- Sets the distance between a fibre and its collimating lens, once, when the module is built.
- It lies between a flat seat in the barrel and the 48 mm flange of the lens cell.
- The cell's 29.98 mm pilot passes through it into a 30 mm bore, which does the centring.
- Three M3 screws clamp the joint, at radius 20.5 (0°, 120°, 240°).
- At 90° and 270°, on the same radius, M3 jacking screws in the flange push against this part to free the cell.
- The nominal gap is 1 mm; fibre and lens tolerances need 0.8 mm either way.
- It must not creep or tilt the lens. 500 fitted a year, plus a stock to choose from.

A loose ring of chosen thickness holds a setting without any thread that could creep. Stainless 304 sheet comes in the thicknesses needed, from 0.2 to 1.8 mm around the nominal 1 mm, and one laser-cut outline serves them all. Tumbling takes off the burrs, which would otherwise tilt the lens.

The outside matches the 48 mm flange. The bore is 35 mm, about 2.5 mm clear of the pilot all round, so the shim never interferes with the centring. Three 3.4 mm holes pass the clamping screws and keep the ring in place.

There are no holes at 90° and 270°. The jacking screws press on plain sheet there, and the barrel's aluminium seat isn't marked.

The model, in build123d:

```python
"""Focus shim."""

from math import cos, radians, sin
from build123d import *

SHIM_T, SHIM_BORE_D = 1, 35  # picked from 0.2 to 1.8 against a reference fibre
CELL_FLANGE_D = 48
CELL_SCREWS = 3
CELL_SCREW_R = 20.5
M3_HOLE_D = 3.4


def polar(r, count, start=0):
    return [(r * cos(radians(start + 360 * k / count)), r * sin(radians(start + 360 * k / count))) for k in range(count)]


CELL_SCREW_PLACES = polar(CELL_SCREW_R, CELL_SCREWS)

with BuildPart() as shim:
    with BuildSketch():
        Circle(CELL_FLANGE_D / 2)
        Circle(SHIM_BORE_D / 2, mode=Mode.SUBTRACT)
        with Locations(*CELL_SCREW_PLACES):
            Circle(M3_HOLE_D / 2, mode=Mode.SUBTRACT)
    extrude(amount=SHIM_T)

result = shim.part
```
